- Brings light from a lamp behind a drive tray to the tray's front face.
- Datum: y back from that face, z up from the tray's underside.
- Runs in a groove under the tray's floor, 3.3 mm wide at its mouth, with its ceiling at z 2.5. The groove is open at the rear.
- Three straps cross below, tops at z 0.9, centred on y 35.6, 69.9 and 104.2.
- Front port: 2.4 wide, z 0.9 to 2.5, through a rim 1.5 mm thick.
- A 3.4 mm hole goes up through the 1 mm ceiling at y 112.4; a drive lies on top of it.
- The rear end must stay ahead of y 116.5.
- Fitted by hand from the rear, without glue, and must not slide back out.
- 100,000 pieces yearly.

It has to be clear, and it has to flex once on the way in, so I mould it in polycarbonate. The bar is 3 mm wide and 1.4 mm high, which leaves 0.1 mm above and below between ceiling and straps, and it ends at y 115.5.

The nose narrows to 2.2 mm to enter the port. The shoulders behind it are wider than the port and stop against the rim, so the lens can't stand proud of the tray's face.

Near the rear a round pip, 2.8 mm across and 0.85 mm high, clicks up into the hole. Its front slopes at about 20 degrees, so the ceiling presses the guide down as it slides in; its back is square and holds. The pip's top stays at least 0.15 mm below the drive.

The gate is on the side, because both ends pass light and must stay polished. One degree of draft on the sides frees it from the mould.

The model, in FreeCAD:

```python
"""Light guide: y = 0 is the lens's face, 0.1 behind the tray's face; z = 0 is the guide's underside, 1 above the tray's."""

import math

import FreeCAD as App
import Part
from FreeCAD import Vector

PLAY = 0.2
GUIDE_W = 3
GUIDE_H = 1.4
GUIDE_PLAY = 0.1
GUIDE_REAR, LENS_W = 115.5, 2.2  # GUIDE_REAR and PIP_Y are counted from the tray's face
PIP_D, PIP_H = 2.8, 0.85
PIP_Y = 112.4
RIM = 1.5


def drafted_bar(width, front, rear):
    """Bar from z = 0 to GUIDE_H, full size at the top, its sides drafted by 1 degree."""
    inset = GUIDE_H * math.tan(math.radians(1))
    x = width / 2
    # The wedge narrows along its y, which is then turned to point down
    bar = Part.makeWedge(
        -x, -GUIDE_H, front, front + inset, -x + inset,
        x, 0, rear, rear - inset, x - inset,
    )
    bar.rotate(Vector(0, 0, 0), Vector(1, 0, 0), -90)
    return bar


lens = drafted_bar(LENS_W, 0, RIM + 1)
body = drafted_bar(GUIDE_W, RIM, GUIDE_REAR - GUIDE_PLAY)
pip_pos = Vector(0, PIP_Y - GUIDE_PLAY, GUIDE_H)
pip = Part.makeCylinder(PIP_D / 2, PIP_H, pip_pos)

# The pip's sloping front leads it in, and its square back holds
profile = [
    pip_pos + Vector(-PIP_D, -PIP_D / 2 - PLAY, 0),
    pip_pos + Vector(-PIP_D, PIP_D / 4, PIP_H),
    pip_pos + Vector(-PIP_D, -PIP_D / 2 - PLAY, PIP_H),
]
slope = Part.Face(Part.makePolygon(profile + profile[:1])).extrude(Vector(2 * PIP_D, 0, 0))

guide = body.multiFuse([lens, pip]).cut(slope).removeSplitter()

result = guide
Part.show(result)
```
